Between a live aluminium lug and an earthed one in a car alternator, an insulator must hold the gap and pass on the clamp load of an M8 output stud, 8.1 kN, for life at up to about 180 °C. Along the stud's axis, with Z = 0 on the near face of the earthed lug, the live lug (15 mm round, 8.2 bore) ends at Z = -5. The earthed lug runs to Z = 7, where a bracket begins that the insulator must not touch; it is 15 mm wide, reaches 7.5 to 8.75 mm from the axis, and has a 10.7 bore with a 0.2 chamfer. The stud, 8 mm over its thread, passes through both and must keep 1.2 mm of air from the earthed lug. The product uses one, so 200,000 a year.

The load is steady, hot and compressive, which rules out a thermoplastic that creeps. I use bakelite in a glass-filled, heat-resistant grade, compression moulded.

A flange 5 mm thick fills the gap. At 17.5 across it covers the whole seat of the earthed lug: about 99 mm², so 82 MPa, which I expect to be under half of the grade's hot crushing strength. A creep test must confirm it.

A spigot lines the earthed lug round the stud. It is 10.6 at the root and 6.5 long, so it ends 0.5 short of the bracket. Past its end even the full 8 mm of the stud has 1.35 mm of air to the lug.

The bore is 8.1 at its narrowest. Both fits have 0.1 of play, because phenolic bears no press fit. That leaves a wall of about 1.2 mm. Draft runs both ways from the flange's seat, and a 0.2 fillet at the spigot's root sits inside the lug's chamfer.

CAD program (build123d, mm):

```python
"""Stud spacer."""

from math import radians, tan
from build123d import *

LUG_FROM = 11
LUG_TO = 18
STUD_SPACER_D, STUD_SPACER_T = 17.5, 5
LINED_BORE = 10.7
SPIGOT_L = LUG_TO - LUG_FROM - 0.5          # the stud spacer ends inside its negative lug
SLIP = 0.1
LEAD_IN = 0.2
DRAFT, SEAT_DRAFT = 1, 0.5
THREAD_D = 8


def lean(depth, draft=DRAFT):
    return depth * tan(radians(draft))


flange_d = STUD_SPACER_D
flange_t = STUD_SPACER_T
shaft = THREAD_D
spigot_l = SPIGOT_L

bore, root = (shaft + SLIP) / 2, (LINED_BORE - SLIP) / 2
spigot = [(root, 0), (root - lean(spigot_l, SEAT_DRAFT), spigot_l)] if spigot_l else []
with BuildPart() as part:
    with BuildSketch(Plane.XZ) as section:
        Polygon((bore + lean(flange_t + spigot_l, SEAT_DRAFT), -flange_t), (flange_d / 2 - lean(flange_t), -flange_t), (flange_d / 2, 0),
                *spigot, (bore, spigot_l), align=None)
        fillet(section.vertices().sort_by(Axis.X)[-2], flange_t / 8)
        for corner in spigot:
            fillet(section.vertices().sort_by_distance(corner)[0], LEAD_IN)
    revolve(axis=Axis.Z)

result = part.part
```
